Air must not leak in between the dust bin of a robot vacuum and its snap-on cover, where suction reaches about 20 kPa. The bin's rim is 2.1 mm wide and flat. Its outer edge is 144 mm wide in front, runs straight back for 25 mm, then slopes in at 45° to a rear edge 88 mm wide, 53 mm behind the front; the corners have 6 mm radii. With the cover latched, 1 mm remains between cover and rim, and a collar on the cover starts 2.2 mm inside the outer edge. The cover is clear. Over each of its two latches, which sit at the bin's ends, centred 13 mm behind the front, it has a window 8.4 mm long that reaches 0.7 mm inside the outer edge. The cover comes off at every emptying by hand, and the seal must stay with it. Half a million are needed each year.

The cover is pulled off often and its two faces are never perfectly flat, so a soft seal suits better than a close fit. I die-cut a closed ring from self-adhesive closed-cell foam, as open cells would let air through, and stick it under the cover, where it stays clean of the dust poured over the rim.

The gap is 1 mm and the foam 1.5 mm thick, so latching squeezes it by a third. That takes up a few tenths of warp in the mouldings while keeping the closing force low. The fan's suction also draws the cover down onto the ring. At 20 kPa it pulls with about 120 N, or 0.17 MPa on the ring, which squeezes soft foam well past a third, since nothing else stops the cover.

The ring is 2.1 mm wide. Its outer edge lies 0.1 mm inside the bin's edge, so it does not stick out or catch, though it is seen through the clear cover. Its inner edge ends at the cover's collar, which also guides it when it is stuck on. At the two windows, a strip 1.4 mm wide is still squeezed between cover and rim. One continuous ring has no butt joint to leak. How well the foam recovers after many openings, and after long runs at full suction, has to be tested.

The model, in FreeCAD:

```python
"""Bin seal, not yet squeezed. +y is forward, and the bin's front edge lies at y = -13. The face at z = 0 meets the rim; the upper one sticks to the cover."""

import math
import FreeCAD as App
import Part
from FreeCAD import Vector

BIN_CORNERS = [(72, -13), (-72, -13), (-72, -38), (-44, -66), (44, -66), (72, -38)]
BIN_WALL = 2.1
BIN_CORNER_R = 6
SEAL_T = 1.5
SEAL_INSETS = (0.1, BIN_WALL + 0.1)


def bin_outline(grow=0):
    points = [Vector(x, y, 0) for x, y in BIN_CORNERS]
    radius = BIN_CORNER_R + grow
    arcs = []
    for i, corner in enumerate(points):
        back = (points[i - 1] - corner).normalize()
        ahead = (points[(i + 1) % len(points)] - corner).normalize()
        inward = (back + ahead).normalize()
        half = back.getAngle(ahead) / 2
        centre = corner + inward * (BIN_CORNER_R / math.sin(half))
        reach = BIN_CORNER_R / math.tan(half)
        start = centre + (corner + back * reach - centre).normalize() * radius
        end = centre + (corner + ahead * reach - centre).normalize() * radius
        arcs.append((start, centre - inward * radius, end))

    edges = []
    for i, (start, middle, end) in enumerate(arcs):
        edges.append(Part.Arc(start, middle, end).toShape())
        edges.append(Part.LineSegment(end, arcs[(i + 1) % len(arcs)][0]).toShape())
    return Part.Face(Part.Wire(edges))


outer = bin_outline(-SEAL_INSETS[0]).extrude(Vector(0, 0, SEAL_T))
inner = bin_outline(-SEAL_INSETS[1]).extrude(Vector(0, 0, SEAL_T))
seal = outer.cut(inner)

result = seal
Part.show(result)
```
